- Joins the right tail tube of a drone to the foot of a sloping tail panel, and passes a servo lead from one to the other.
- Datum: the centre of the tube's rear end. The tube is carbon, 25 mm outside and 22 inside, with a notch 4 mm wide and 4 mm long in the top of its wall.
- The panel rises toward the aircraft's middle at 39° from level. Its foot lies 30 mm from the tube's axis, measured along the panel. Its top is joined to the left panel, 700 mm from the axis.
- At the foot the leading edge is 20 mm behind the datum; toward the top it runs back another 66 mm over the panel's 650 mm. Chord 160 mm, symmetric section 19.2 mm thick inside its 0.5 mm skins.
- Spar: 3 mm thick at 19% of the chord, with caps 6 x 1 mm. It ends 4 mm short of the foot.
- Load: 62 N on the panel, acting about 95 mm behind the datum.
- Outdoors, in the airstream. 40 a year.

A round tube has to turn into a wing section at 39°, hollow and smooth outside. At 40 a year sintered PA12 makes that in one piece, painted against the weather.

- **Tube spigot 21.8 mm across and 50 mm long**, bored 18 mm for the lead. Bending is 62 N x 95 mm = 5.9 N·m, and 5,900 / 544 = 11 MPa. The left panel props this one's top, so the load twists the spigot with 62 N x 700 mm / 8 = 5.4 N·m at most, and 5,400 / 1,088 = 5 MPa of shear. Together that is √(11² + 3 x 5²) = 14 MPa, against about 45 for sintered PA12. The glue has 3,400 mm² to hold.
- **A key** enters the tube's notch and sets the panel's angle while the glue cures.
- **Panel spigot** 18 mm deep between the skins, back to 60% of the chord, slotted for the spar and its caps.
- **Outside,** the 25 mm body runs on for 90 mm, then tapers to 5 mm over 88 mm. The stub that meets the panel has the panel's own outer section, so the skins end flush.
- **Thin walls** round the hollows, 1.2 mm in the panel spigot and 1.8 mm in the stub, save weight and leave the lead its way.

CAD program (CadQuery, mm):

```python
"""Tail root right.

Built in the aircraft's place as the left one, then mirrored: the centre of the tube's rear end comes to x -545, y 1060, z 121. y points aft, z up.
"""

import math
import cadquery as cq

GLUE = 0.1  # bond line
PLATE = 3
SKIN = 0.5
CREST, WEDGE = 0.3, 0.7  # the section is thickest at the first, and straight behind the second
TAIL_CAP = (6, 1)
TAIL_SLOPE, TUBE_Z, TUBE_D, TUBE_BORE = 39, 121, 25, 22
TAIL_TOP, TAIL_FOOT = (-680, 1146, 160), (-30, 1080, 160)
TAIL_FOIL = ((0.06, 0.3), (0.06, 0.3))
TAIL_SPAR_AT, TAIL_SPIGOT, FITTING_WALL = 0.19, 18, 1.3
TUBE_TO = 1060
TAIL_ROOT_END = 1238
TUBE_KEY = 4
BOOM_X = 545


def block(x, y, z, plane="XY"):
    """A box from and to along each axis."""
    return (
        cq.Workplane(plane)
        .pushPoints([(x[0], y[0], z[0])])
        .box(x[1] - x[0], y[1] - y[0], z[1] - z[0], centered=False)
    )


def about(size, middle=0):
    return middle - size / 2, middle + size / 2


TAIL = cq.Location((BOOM_X, 0, TUBE_Z), (0, 1, 0), TAIL_SLOPE)
FIN = ((TAIL_TOP, TAIL_FOOT), TAIL_FOIL)


def station(panel, x):
    """Leading edge and chord of a panel at x."""
    (x0, *a), (x1, *b) = panel[0]
    return [u + (v - u) * (x - x0) / (x1 - x0) for u, v in zip(a, b)]


def fullness(u, nose):
    """Height of a side at the fraction u of the chord, and its slope: elliptic nose, parabolic back, straight tail."""
    if u < nose:
        h = math.sqrt(max(1 - (1 - u / nose) ** 2, 1e-12))
        return h, (1 - u / nose) / nose / h
    bow = 1 / ((WEDGE - CREST) * (2 - WEDGE - CREST))
    v = min(max(u, CREST), WEDGE) - CREST
    return 1 - bow * v * v - 2 * bow * v * max(u - WEDGE, 0), -2 * bow * v


def on_foil(panel, x, y, side=1, out=0):
    """The y and z of a point on the upper (1) or lower (-1) side, out from the skin's inner face."""
    (le, chord), (high, nose) = station(panel, x), panel[1][side < 0]
    h, slope = fullness((y - le) / chord, nose)
    length = math.hypot(high * slope, 1)
    return y - out * high * slope / length, side * (high * chord * h + out / length)


def foil_side(panel, x, side, out=0):
    """The curved part of one side of the section at x, from the leading edge back."""
    le, chord = station(panel, x)
    stops = [le + chord * WEDGE * (1 - math.cos(k * math.pi / 36)) for k in range(1, 19)]
    return [(le - out, 0), *(on_foil(panel, x, y, side, out) for y in stops)]


def foil_section(panel, x, out=0):
    """The outline at x."""
    le, chord = station(panel, x)
    upper, lower = foil_side(panel, x, 1, out), foil_side(panel, x, -1, out)
    if out > 0:
        end = le + chord
        tail = [on_foil(panel, x, end, 1, out), (end + out, 0), on_foil(panel, x, end, -1, out)]
    else:
        thinnest = min(high * -fullness(1, nose)[1] for high, nose in panel[1])
        tail = [(le + chord + out / thinnest, 0)]
    steps = list(range(19))
    outline = cq.Workplane("YZ", origin=(x, 0, 0)).spline(upper, parameters=steps)
    for point in [*tail, lower[-1]]:
        outline = outline.lineTo(*point)
    return outline.spline(lower[::-1], parameters=steps).close()


def foil_body(panel, x0, x1, out=0):
    sections = [foil_section(panel, x, out).val() for x in (x0, x1)]
    return cq.Workplane(obj=cq.Solid.makeLoft(sections, True))


TAIL_SPAR = (TAIL_TOP[0] + 4, TAIL_FOOT[0] - 4)  # from and to along x
TAIL_SPAR_SUNK = 0.15


def on_spar(x, side=0):
    """Where the spar meets the upper skin (1), the lower one (-1) or the chord."""
    le, chord = station(FIN, x)
    y, z = on_foil(FIN, x, le + TAIL_SPAR_AT * chord, side or 1)
    return cq.Vector(x, y, (z - side * TAIL_SPAR_SUNK) * abs(side))


def spar_length():
    return (on_spar(TAIL_SPAR[1]) - on_spar(TAIL_SPAR[0])).Length


def spar_plane(side=0):
    start, end = (on_spar(x, side) for x in TAIL_SPAR)
    along = (end - start).normalized()
    up = (cq.Vector(0, 0, 1) - along * along.z) * (side or 1)
    return cq.Plane(origin=start, xDir=along, normal=up)


def cap_room(side, play):
    """The room of one cap."""
    return block(
        (-20, spar_length() + play),
        about(TAIL_CAP[0] + 2 * play),
        (-TAIL_CAP[1] - 2 * GLUE, 5),
        spar_plane(side),
    )


def tail_spigot(x0, x1, reach):
    """Goes between the skins, back to the fraction reach of the chord, with a slot for the spar and its caps"""
    le, chord = station(FIN, x0)
    return (
        foil_body(FIN, x0, x1, -GLUE)
        .cut(block(about(100, x0), (le + reach * chord, 2000), (-20, 20)))
        .cut(block((-0.5, spar_length() + 0.5), about(PLATE + 0.2), (-20, 20), spar_plane()))
        .cut(cap_room(1, 0.2))
        .cut(cap_room(-1, 0.2))
    )


def tail_hollow(x0, x1, ahead, behind):
    """The room in a tail fitting, between two fractions of the chord"""
    le, chord = station(FIN, (x0 + x1) / 2)
    return foil_body(FIN, x0, x1, -FITTING_WALL).intersect(
        block(about(200, x0), (le + ahead * chord, le + behind * chord), (-20, 20))
    )


def make_tail_root_left():
    r, foot = TUBE_D / 2, TAIL_FOOT[0]
    plug = (
        cq.Workplane("XY", origin=(BOOM_X, 0, TUBE_Z))
        .moveTo(0, TAIL_ROOT_END)
        .lineTo(0, TUBE_TO - 50)
        .lineTo(TUBE_BORE / 2 - GLUE, TUBE_TO - 50)
        .lineTo(TUBE_BORE / 2 - GLUE, TUBE_TO)
        .lineTo(r, TUBE_TO)
        .lineTo(r, 1150)
        .tangentArcPoint((2.5, TAIL_ROOT_END), relative=False)
        .close()
        .revolve(360, (0, 0, 0), (0, 1, 0))
    )
    # a key in the top of the tail tube's wall
    key = block(
        about(TUBE_KEY, BOOM_X),
        (TUBE_TO - TUBE_KEY + 0.2, TUBE_TO + 1),
        (TUBE_Z + TUBE_BORE / 2 - 0.6, TUBE_Z + r - 0.2),
    )
    # cable way
    cable_way = (
        cq.Workplane("XZ", origin=(BOOM_X, TUBE_TO - 51, TUBE_Z))
        .circle((TUBE_BORE - 4) / 2)
        .extrude(-(1185 - (TUBE_TO - 51)))
    )
    return (
        plug.union(foil_body(FIN, foot + GLUE, 1, SKIN).val().moved(TAIL))
        .union(tail_spigot(foot - TAIL_SPIGOT, foot + 1, 0.6).val().moved(TAIL))
        .union(key)
        .cut(cable_way)
        .cut(tail_hollow(foot - TAIL_SPIGOT - 1, 0, 0.24, 0.57).val().moved(TAIL))
        .cut(tail_hollow(foot + 3, -r - 1, 0.04, 0.8).val().moved(TAIL))
    )


piece = make_tail_root_left()

result = piece.mirror("YZ")
```
